The rear cover closes a power shelf, lets its cooling air out and carries two heavy output bars. 1,000 a year; indoor air.

Datum: x from the shelf's front, y from centre, z from its underside.

- Rear face at x 637. Floor top z 1, side walls y ±221, lid underside z 43.3; lid flanges hang along the walls down to z 31.3.
- Flush M3 screws come in at x 629.8: floor y ±30, ±110, ±190; walls z 15.5; lid y 0, ±213.75.
- Each output bar, with its 1 mm pad, rests at z 30 over y 23 to 207 (and mirrored). Its M4 screws come from above at x 628, y ±40 and ±190.
- Bar load: 100 N down at x 835, 150 N forward.
- RJ45 jack, 16.4 × 14.6, centred on y 73, z 12.5.
- 35 l/s of air leaves here; openings 6 mm across at most.

Air wants an open wall and the bars want a firm shelf, so one folded sheet does both. It is 1 mm galvanised steel, punched on a turret press and folded, with the side ears last.

Two ledges, 184 mm long and 16 mm deep, lie at z 30 under the bars. Each has two 5.4 mm holes for clinched M4 nuts. Between and outside the ledges the sheet rises to the lid and is screwed to it, which steadies the ledges under the bars' tip load. A 12 mm lip along the floor and an ear at each wall complete the fixing. The ears stop at z 27, below the lid's flanges. All M3 threads are in drawn collars.

The vents are hexagons 5 mm across flats at 6 mm pitch, leaving 1 mm webs. There are 281, each 21.7 mm², or 6,080 mm² in all; 35 l/s passes at about 5.8 m/s.

CAD program (FreeCAD, mm):

```python
"""Rear cover."""

import math

import FreeCAD as App
import Part
from FreeCAD import Vector

DEPTH = 637
HEIGHT = 44.3
SHEET, BEND_R = 1, 1
WALL_Y = 222  # outside of the tray's walls
BAY = 73
COLLAR_H = 1.1  # with the sheet, four turns of M3
PLATE_T = 10
PLATE_TOP = 41.5
SKIN = 0.5
PLATE_Z = PLATE_TOP - PLATE_T
PAD_Y = 25
PLATE_Y = 205
EXIT_X, EXIT_Y, EXIT_PITCH = 628, (PAD_Y + PLATE_Y) / 2, 150  # middle of a clamp, and its two screws
EXIT_SCREWS = [(EXIT_X, s * EXIT_Y + t * EXIT_PITCH / 2) for s in (1, -1) for t in (-1, 1)]
EXIT_L = 184
EXIT_PAD_T = 1
COVER_Y, COVER_LIP, COVER_LEDGE, CLINCH_HOLE = 218.5, 12, 16, 5.4
LEDGE_Z, COVER_RELIEF = PLATE_Z - SKIN - EXIT_PAD_T, 2
COVER_WEB = LEDGE_Z - SHEET - BEND_R - 0.5  # where the reliefs end
LEDGE_Y = (EXIT_Y - EXIT_L / 2, EXIT_Y + EXIT_L / 2)
RISERS = [(-COVER_Y, -LEDGE_Y[1] - COVER_RELIEF), (COVER_RELIEF - LEDGE_Y[0], LEDGE_Y[0] - COVER_RELIEF), (LEDGE_Y[1] + COVER_RELIEF, COVER_Y)]
COVER_SCREW_X, COVER_Z, COVER_EAR_H = DEPTH - 7.2, 15.5, 23
COVER_SCREWS = [(COVER_SCREW_X, y) for y in (-190, -110, -30, 30, 110, 190)]
RISER_SCREWS = [(COVER_SCREW_X, (y0 + y1) / 2) for y0, y1 in RISERS]
JACK_Y, JACK_Z, JACK_W, JACK_H = BAY, 12.5, 16.4, 14.6  # RJ45 jack (IEC 60603-7) for the management bus
VENT, VENT_PITCH, VENT_RISE = 5, 6, 5.2  # honeycomb
VENTS = [(y, COVER_Z + (row - 1.5) * VENT_RISE) for row in range(6) for i in range(-36, 36)
         if abs(y := (i + row % 2 / 2) * VENT_PITCH) < (215 if row < 4 else 16) and abs(y - JACK_Y) > 12]


def folded(end, z, web_end, y0, y1):
    """Folded sheet from y0 to y1: a flange with its outside at z, and a web at the rear up or down to web_end."""
    s = 1 if web_end > z else -1
    r = BEND_R + SHEET

    def on_bend(radius):
        """Middle of the bend at this radius."""
        d = radius * math.sqrt(0.5)
        return Vector(DEPTH - r + d, y0, z + s * (r - d))

    p = [
        Vector(end, y0, z),
        Vector(DEPTH - r, y0, z),
        Vector(DEPTH, y0, z + s * r),
        Vector(DEPTH, y0, web_end),
        Vector(DEPTH - SHEET, y0, web_end),
        Vector(DEPTH - SHEET, y0, z + s * r),
        Vector(DEPTH - r, y0, z + s * SHEET),
        Vector(end, y0, z + s * SHEET),
    ]
    curves = [
        Part.LineSegment(p[0], p[1]),
        Part.Arc(p[1], on_bend(r), p[2]),
        Part.LineSegment(p[2], p[3]),
        Part.LineSegment(p[3], p[4]),
        Part.LineSegment(p[4], p[5]),
        Part.Arc(p[5], on_bend(BEND_R), p[6]),
        Part.LineSegment(p[6], p[7]),
        Part.LineSegment(p[7], p[0]),
    ]
    profile = Part.Wire([c.toShape() for c in curves])
    return Part.Face(profile).extrude(Vector(0, y1 - y0, 0))


def ear_block(x, y, radius):
    """Block from the lip to x, between -y and y, with its rear corners rounded."""
    lip = DEPTH - COVER_LIP
    block = Part.makeBox(x - lip, 2 * y, COVER_EAR_H, Vector(lip, -y, COVER_Z - COVER_EAR_H / 2))
    corners = [e for e in block.Edges
               if abs(e.CenterOfMass.z - COVER_Z) < 0.01 and e.CenterOfMass.x > lip + 1]
    return block.makeFillet(radius, corners)


def collar(body, places, normal):
    """Drawn collars, tapped M3."""
    collars = [Part.makeCylinder((3 + SHEET) / 2, COLLAR_H, p, normal) for p in places]
    holes = [Part.makeCylinder(3 / 2, 2 * COLLAR_H, p - normal * COLLAR_H, normal) for p in places]
    return body.fuse(collars).cut(holes)


def make_rear_cover():
    """Screwed to floor, walls and lid. Two ledges carry the output bars' clamps; beside them it rises to the lid."""
    x, side = DEPTH - SHEET / 2, WALL_Y - SHEET
    lip, top = DEPTH - COVER_LIP, HEIGHT - SHEET
    ledges = [LEDGE_Y, (-LEDGE_Y[1], -LEDGE_Y[0])]

    # hexagon standing on a corner
    vent_r = VENT / math.sqrt(3)
    corners = [Vector(-SHEET, vent_r * math.sin(i * math.pi / 3), vent_r * math.cos(i * math.pi / 3)) for i in range(6)]
    vent = Part.Face(Part.makePolygon(corners + corners[:1])).extrude(Vector(2 * SHEET, 0, 0))

    cover = folded(lip, SHEET, COVER_WEB, -COVER_Y, COVER_Y)
    parts = []
    for spans, z, end in ((ledges, LEDGE_Z, DEPTH - COVER_LEDGE), (RISERS, top, lip)):
        for y0, y1 in spans:
            parts.append(folded(end, z, COVER_Z, y0, y1))
    ears = ear_block(DEPTH, side, BEND_R + SHEET).cut(ear_block(DEPTH - SHEET, side - SHEET, BEND_R))
    cover = cover.multiFuse(parts + [ears]).removeSplitter()

    clinch_holes = [Part.makeCylinder(CLINCH_HOLE / 2, 2 * SHEET, Vector(sx, sy, LEDGE_Z - 1.5 * SHEET))
                    for sx, sy in EXIT_SCREWS]
    cover = cover.cut(clinch_holes)

    cover = collar(cover, [Vector(sx, sy, 2 * SHEET) for sx, sy in COVER_SCREWS], Vector(0, 0, 1))
    cover = collar(cover, [Vector(sx, sy, top - SHEET) for sx, sy in RISER_SCREWS], Vector(0, 0, -1))
    for s in (-1, 1):
        cover = collar(cover, [Vector(COVER_SCREW_X, s * (side - SHEET), COVER_Z)], Vector(0, -s, 0))

    jack = Part.makeBox(SHEET, JACK_W, JACK_H, Vector(x - SHEET / 2, JACK_Y - JACK_W / 2, JACK_Z - JACK_H / 2))
    vents = [vent.translated(Vector(x, y, z)) for y, z in VENTS]
    return cover.cut(jack).cut(vents)


result = make_rear_cover()
Part.show(result)
```
